The job is a round cap that closes the hollow top of a hand knob for good, so that wash water cannot collect inside. The knob is moulded in 30% glass-filled polypropylene.

Datum is the ledge on which the cap lands. The pocket above it is 36.6 mm across and 2.8 mm deep, and the cap should end slightly below its brim. The ledge is only 0.5 mm wide, but six webs and a 24 mm core, all level with it, also support the cap. In the middle of the core is a dimple, 6 mm across and 0.8 mm deep, free for a moulding mark.

The seam must be watertight. In an autoclave the trapped air reaches 121 °C and 1.36 bar absolute. Against the vacuum stage, over a 35.6 mm circle, that pushes the cap out with about 135 N. Ethanol and detergent touch it as well. Make 600 a year.

A watertight seam that survives steam is best made by melting like to like, so the cap is moulded in the knob's own glass-filled polypropylene and welded by ultrasound. Adhesives hold polypropylene poorly.

The shape is a shear joint. The lower 1.25 mm is a pilot 36.3 mm across, which drops into the 36.6 mm pocket and centres the cap. The upper 1.25 mm is a band 36.9 mm across. As the cap is driven down, the band's extra 0.15 mm a side melts into the equal gap round the pilot. The seam is π × 36.6 × 1.25 = 144 mm², so 135 N loads it to under 1 MPa.

The total thickness of 2.5 mm leaves the top 0.3 mm below the brim. The wall is even, so it cools flat. The mould parts under the band, and the gate is in the middle of the underside, where the dimple takes its mark and the face stays clean.

The model, in CadQuery:

```python
"""Knob cap."""

import cadquery as cq

FIELD_R = 18.3
CAP_T = 2.5
CAP_SHEAR = 0.3  # the weld's shear joint, on the diameter: the cap's band is so much over the pocket and melts into the gap round its pilot

cap = (
    cq.Workplane("XY")
    .circle(FIELD_R - CAP_SHEAR / 2)
    .extrude(CAP_T / 2)
    .union(
        cq.Workplane("XY", origin=(0, 0, CAP_T / 2))
        .circle(FIELD_R + CAP_SHEAR / 2)
        .extrude(CAP_T / 2)
    )
)

result = cap
```
